- Carries a gearmotor inside a small battery-driven box, and screens it from the battery holder.
- Datum: midway between the end walls, level with the floor's underside. The walls' inner faces are at ±69, the floor's top at height 3, the case rim at 45.
- Each end wall has slots 3.4 x 6.3 at heights 15 and 33, and an M3 x 10 screw from outside at 24. The walls are 3 thick. Hinge screws 2 thick come through them at height 40 and stand 4.5 into the box, centred 2 from the plate's motor face and 3 from its other face.
- Gearmotor, flat against one face: a 7 mm shaft passes through at (-17.5, 29.5). Holes for 3 mm screws are at x 3, heights 20.75 and 38.25. A hook 3.6 x 4.6 at (15, 29.5) stands 1.7 proud.
- The holder passes 1.7 from the other face; the screw heads are 1.5 high.
- Torque up to 0.4 N m about the shaft.
- 3,000 a year, indoors.

The two motor screws are 17.5 apart and take the torque as a couple: 400 / 17.5 = 23 N each. On 3 mm of sheet under a 3 mm screw that is 2.5 MPa, so 3 mm acrylic is enough. I laser-cut it, which puts the motor's holes and the end joints in one cut and so in register.

The shaft hole is 8 across, 0.5 clear all round, so the plate never acts as a bearing. The hook would hold the motor off the plate, so it gets a window 6 x 7 with rounded corners, 1.2 clear on each side. The screw holes are 3.2. They aren't countersunk, since the 1.5 heads fit in front of the holder.

At each end two tabs 6 wide enter the wall's slots. Between them a T-slot holds an M3 nut, so the plate can be taken out again. The body fills the height from floor to rim.

The part in build123d (millimetres):

```python
"""Motor plate."""

from build123d import *

SHEET = 3
LENGTH = 144
TRAY_HEIGHT = 45
INNER_LENGTH = LENGTH - 2 * SHEET
WALL_MID = (SHEET + TRAY_HEIGHT) / 2
TAB, TAB_PITCH = 10, 20
PLATE_TAB, PLATE_TAB_PITCH = 6, 18  # short tabs, clear of the hinge screws
CHANNEL, CHANNEL_DEPTH = 3.2, 11.5
POCKET, POCKET_DEPTH, NUT_SEAT = 5.7, 2.6, 6
SHAFT_Y, SHAFT_Z = -17.5, 29.5
MOUNT_X, MOUNT_PITCH = 20.5, 17.5
HOOK_X = 32.5
HOOK_LENGTH = 3.6
HOOK_WIDTH = 4.6
SHAFT = 7
MOTOR_HOLES, MOTOR_HOLE = [(SHAFT_Y + MOUNT_X, SHAFT_Z + side * MOUNT_PITCH / 2) for side in (-1, 1)], 3.2
HOOK_ROOM = 1.2  # all round the gearmotor's strap hook
ON_EDGE = (Align.CENTER, Align.MIN)


def tabs(width=TAB, pitch=TAB_PITCH):
    with BuildSketch() as sketch:
        with GridLocations(pitch, 0, 2, 1):
            Rectangle(width, SHEET, align=ON_EDGE)
    return sketch.sketch


def t_slot():
    with BuildSketch() as sketch:
        Rectangle(CHANNEL, CHANNEL_DEPTH, align=ON_EDGE)
        with Locations((0, NUT_SEAT)):
            Rectangle(POCKET, POCKET_DEPTH, align=ON_EDGE)
    return sketch.sketch


def edge(x, y, inward):
    """A joint's place on a panel; inward is 0 for +Y, 90 for -X, 180 for -Y and 270 for +X."""
    return Location((x, y, 0), inward)


with BuildPart() as plate:
    with BuildSketch():
        with Locations((0, WALL_MID)):
            Rectangle(INNER_LENGTH, TRAY_HEIGHT - SHEET)
        with Locations(edge(LENGTH / 2, WALL_MID, 90), edge(-LENGTH / 2, WALL_MID, 270)):
            add(tabs(PLATE_TAB, PLATE_TAB_PITCH))
            add(t_slot(), mode=Mode.SUBTRACT)
        with Locations((SHAFT_Y, SHAFT_Z)):  # for the spare end of the shaft
            Circle(SHAFT / 2 + 0.5, mode=Mode.SUBTRACT)
        with Locations((SHAFT_Y + HOOK_X, SHAFT_Z)):  # window for the strap hook
            RectangleRounded(HOOK_LENGTH + 2 * HOOK_ROOM, HOOK_WIDTH + 2 * HOOK_ROOM, SHEET / 2, mode=Mode.SUBTRACT)
        with Locations(MOTOR_HOLES):
            Circle(MOTOR_HOLE / 2, mode=Mode.SUBTRACT)
    extrude(amount=SHEET)

result = plate.part
```
